All supplies of a floor-mounted robot plug in at the back of its base. Design the panel that carries the connectors and closes the opening.

From the opening's middle: the opening is 264 x 104 mm, M6 threads lie at ±146 and ±66 mm, and the face round it, left as cast, is about 326 x 166 mm.

To be carried:
- power socket: cut-out 112 x 35 mm, flange 140 x 44 mm, four M4 screws at 130 x 32 mm, put in from outside
- signal socket: M32 thread, flange 44 mm
- twin air inlet: M20, flange 32 mm
- oil drain coupling: M22, flange 34 mm

The round ones are held by nuts behind, up to 35 mm across corners for air and oil. People pull plugs by hand here, in dust and oil mist. Pieces over 300 mm are deburred by hand. 1,000 a year.

Flat, with many openings and no bends: 3 mm DC01 sheet, cut by laser in one go. The outline is 320 x 160 mm with 12 mm corners. That is over 300 mm, so its edges are brushed by hand before painting; the screw positions leave no way to make it shorter than that.

The power socket is the widest, so it takes one half, with its middle at x -58. The signal socket sits at x 48. Air and oil share x 105, one 24 mm above the middle and one 24 mm below, which leaves 15 mm between their flanges. All nuts stay inside the opening behind.

Round holes are 0.5 mm over their threads. The power socket's four M4 threads are tapped straight into the sheet; at a pitch of 0.7 mm it holds about four turns, and nobody has to reach behind with nuts. Six-millimetre screws at the corners fix the plate.

The model, in FreeCAD:

```python
"""Connector plate."""

import FreeCAD as App
import Part
from FreeCAD import Vector

CLEAR = {3: 3.4, 4: 4.5, 5: 5.5, 6: 6.6, 8: 9, 10: 11, 12: 13.5, 16: 17.5}


def grid(w, h):
    return [(a * w / 2, b * h / 2) for a in (-1, 1) for b in (-1, 1)]


PLATE_SIZE, PLATE_BOLTS = (320, 160), grid(292, 132)
SOCKETS = {"Signal socket": (48, 0, 32), "Air inlet": (105, 24, 20), "Oil outlet": (105, -24, 22)}  # place on the plate, thread
POWER_AT, POWER_WINDOW, POWER_BOLTS = -58, (112, 35), grid(130, 32)  # heavy-duty connector, size 24 B


def oblong(w, h, radius, thick, x=0, y=0):
    block = Part.makeBox(w, h, thick, Vector(x - w / 2, y - h / 2, 0))
    return block.makeFillet(radius, [e for e in block.Edges if e.BoundBox.ZLength > thick / 2])


def plate(blank, thick, holes, windows=()):
    """A flat sheet with holes (x, y, d) and windows."""
    drills = [Part.makeCylinder(d / 2, thick + 2, Vector(x, y, -1)) for x, y, d in holes]
    return blank.cut([*drills, *windows])


def holes_at(points, d):
    return [(x, y, d) for x, y in points]


thick = 3
holes = [
    *holes_at(PLATE_BOLTS, CLEAR[6]),
    *[(x, y, d + 0.5) for x, y, d in SOCKETS.values()],
    *holes_at([(POWER_AT + x, y) for x, y in POWER_BOLTS], 4),  # tapped M4, right through
]
window = oblong(*POWER_WINDOW, 3, thick + 2, POWER_AT)
window.translate(Vector(0, 0, -1))

result = plate(oblong(*PLATE_SIZE, 12, thick), thick, holes, [window])
Part.show(result)
```
